- It drives the output wheel of a servo: the most heavily loaded pinion in the train.
- Datum: face of the bush above it; distances are measured downward along its fixed 2.0 mm hardened pin.
- Output wheel: 41 teeth, module 0.4, 20 degrees, shift −0.4, from 2.65 to 6.65 mm, on an axis 11 mm away. Backlash 0.03 mm.
- Its own steel wheel: bore 4.5 mm, gripping from 0.85 to 2.35 mm. The wheel's top face, at 0.35 mm, must never rise above 0.1 mm, since its teeth pass under another bush.
- The next gear on the pin begins at 6.3 mm.
- Loads at stall: 113 N at the teeth, 168 N on the pin; 346 rpm at most, reversing.
- Greased; 10,000 a year.

With 113 N on teeth of module 0.4, this pinion needs hard flanks over a tough core. I use 16MnCr5, turned and hobbed, with the teeth case hardened to 58 HRC.

The centres give 14 teeth. A shift of +0.4 thickens their roots and matches the output wheel. They are 3.9 mm long, and 3.6 mm of that meets the wheel.

The spigot is ground to 4.525 mm for a press of 0.025 mm. It is 2.2 mm long and stands 0.2 mm proud of the wheel, so it touches the bush first and keeps the wheel's teeth down.

The bore runs on the pin at 2.03 mm. Under the spigot it is opened to 2.05 mm, more than the press closes it. The load is carried under the teeth, at 168 / (2 × 3.9) = 22 MPa, which greased steel stands at this low speed. The whole pinion is 6.1 mm long, in 6.3 mm of room.

The part in CadQuery (millimetres):

```python
"""Third pinion. z = 0 is the spigot's end, 0.15 mm below the face of the bush; +z points down the pin."""

import math
import cadquery as cq

MESH_4 = (0.4, 14, 41, 0.4, 0.03)
PRESSURE_ANGLE, EDGE = 20, 0.1
GEAR_BORE = 2.03
PRESS = 0.025  # interference of the spigot in its wheel
STEEL_EASED_BORE = 2.05
THIRD_SEAT = 4.5
THIRD_H = 6.1
THIRD_SPIGOT = 2.2  # it stands proud of its wheel and takes the thrust, so the wheel's teeth pass under another bush


def polar(radius, degrees):
    return radius * math.cos(math.radians(degrees)), radius * math.sin(math.radians(degrees))


def pinion(mesh):
    """Module, teeth and shift of a mesh's pinion, and its half of the backlash."""
    return mesh[0], mesh[1], mesh[3], mesh[4] / 2


def tip_d(module, teeth, shift):
    return module * (teeth + 2 + 2 * shift)


def toothed(z, module, teeth, shift, thinning):
    """Involute spur outline at height z, with a tooth on +x."""
    alpha = math.radians(PRESSURE_ANGLE)
    base, root = module * teeth / 2 * math.cos(alpha), module * (teeth / 2 - 1.25 + shift)
    tip = tip_d(module, teeth, shift) / 2

    def half(radius):
        roll = math.acos(min(base / radius, 1))
        at_pitch = (math.pi / 2 + 2 * shift * math.tan(alpha) - thinning / module) / teeth
        return math.degrees(at_pitch + math.tan(alpha) - alpha - math.tan(roll) + roll)

    flank = [base + (tip - base) * (k / 4) ** 1.5 for k in range(5)]
    pitch = 360 / teeth
    outline = cq.Workplane("XY", origin=(0, 0, z)).moveTo(*polar(root, -half(root)))
    for k in range(teeth):
        middle = k * pitch
        rising = [polar(r, middle - half(r)) for r in flank]
        falling = [polar(r, middle + half(r)) for r in reversed(flank)]
        outline = (
            outline.lineTo(*rising[0])
            .spline(rising[1:], includeCurrent=True)
            .threePointArc(polar(tip, middle), falling[0])
            .spline(falling[1:], includeCurrent=True)
            .lineTo(*polar(root, middle + half(root)))
            .threePointArc(polar(root, middle + pitch / 2), polar(root, middle + pitch - half(root)))
        )
    return outline.close()


def turned(points):
    """Round piece from its half section (radius, z), revolved about z."""
    return cq.Workplane("XZ").polyline(points).close().revolve(360, (0, 0, 0), (0, 1, 0))


def bore(d, z0, z1, edge=EDGE):
    """Through bore with both mouths chamfered."""
    r = d / 2
    return turned([(0, z0), (r + edge, z0), (r, z0 + edge), (r, z1 - edge), (r + edge, z1), (0, z1)])


mesh = MESH_4
spigot_d = THIRD_SEAT + PRESS
spigot = THIRD_SPIGOT
height = THIRD_H
eased_bore = STEEL_EASED_BORE

r = spigot_d / 2
gear = (
    turned([(0, 0), (r - EDGE, 0), (r, 2 * EDGE), (r, spigot), (0, spigot)])
    .union(toothed(spigot, *pinion(mesh)).extrude(height - spigot))
    .cut(bore(GEAR_BORE, 0, height))
    .cut(cq.Workplane("XY").circle(eased_bore / 2).extrude(spigot))
)

result = gear
```
